This block holds one end of a worm in a robot's wrist, takes its thrust and carries the gearmotor that turns it. Distances run along the worm's axis from the worm's middle.

- Thrust bearing: 24 mm outside; its seat washer ends at 25 mm.
- Needle bearing: 14 mm outside, 10 long, from 25 to 35 mm.
- Motor: 32 mm in diameter, face at 43 mm, pilot 18 × 2 mm, four M3 threads 7.5 deep on a 26 mm circle at 45°. Its 6 mm hexagon shaft has a round root of 7.5 mm.
- Housing: a split aluminium pocket 27 mm high. It is 32 mm wide up to 35 mm and 25 mm wide beyond. That step is the stop, and its corner reliefs leave 13.9 mm of height on each side.
- Thrust: 3.7 kN toward the motor at peak.
- Closed and greased.
- Quantity: 60 a year.

Bearing seats and motor pilot must share one axis, so they are bored in a single block. It is milled from 7075 plate, which needs no tooling at 60 a year.

The outside follows the pocket: 27 × 32 mm from 23 to 35 mm, then a neck 25 mm wide up to the motor. The step between them passes the thrust to the housing, so no screw carries it. Its two faces of 3.5 × 13.9 mm take 3.7 kN at 38 MPa.

A recess 24.2 mm wide and 2 deep centres the thrust washer. Behind it, the needle bearing is pressed into 13.98 mm against a shoulder, since the bore then narrows to 11.5.

The motor's face is covered once it is mounted, so its M3 × 20 screws come from the worm's side. Their heads are sunk 5.2 mm and clear the thrust washer by 0.2. They reach 5.2 mm into the motor.

The part in CadQuery (millimetres):

```python
"""Wrist motor block."""

import cadquery as cq

LEAD_IN = 0.5
HOUSING_FIT = 0.02
CLEARANCE = 3.4  # ISO 273
CAP_HEAD = 5.5  # ISO 4762
THRUST_W = 9

journal = 10
thrust = (10, 24)  # balls, outside diameter
needle = ("HK1010", 14, 10)  # bearing number, outside diameter, length
shoulder = 16  # from the worm's middle
high, wide, neck = 13.5, 16, 12.5  # half height, half width, half width of the neck
motor = (32, 105, 18, 6, 26)  # diameter, length, pilot, hexagon shaft, screw circle
sink = 5.2  # depth of the counterbore

block_start, needle_start = shoulder + THRUST_W - 2, shoulder + THRUST_W
block_end = needle_start + needle[2]
motor_face = block_end + 8

thrust_r = (thrust[1] + 0.2) / 2
needle_r = (needle[1] - HOUSING_FIT) / 2
shaft_r = (journal + 1.5) / 2
pilot_r = motor[2] / 2

bore = (
    cq.Workplane("XZ")
    .polyline([
        (0, block_start),
        (thrust_r, block_start),
        (thrust_r, needle_start),
        (needle_r + LEAD_IN, needle_start),
        (needle_r, needle_start + LEAD_IN),
        (needle_r, block_end),  # leaves a shoulder for the needle bearing
        (shaft_r, block_end),
        (shaft_r, motor_face - 2.5),
        (pilot_r, motor_face - 2.5),
        (pilot_r, motor_face - LEAD_IN),
        (pilot_r + LEAD_IN, motor_face),
        (0, motor_face),
    ])
    .close()
    .revolve(360, (0, 0), (0, 1))
)

result = (
    cq.Workplane("XY", origin=(0, 0, block_start))
    .rect(2 * high, 2 * wide)
    .extrude(block_end - block_start)
    .faces(">Z")
    .workplane(origin=(0, 0, 0))
    .rect(2 * high, 2 * neck)
    .extrude(motor_face - block_end)
    .cut(bore)
    .faces("<Z")
    .workplane(origin=(0, 0, 0))
    .polarArray(motor[4] / 2, 45, 360, 4)
    .cboreHole(CLEARANCE, CAP_HEAD + 1, sink)
)
```
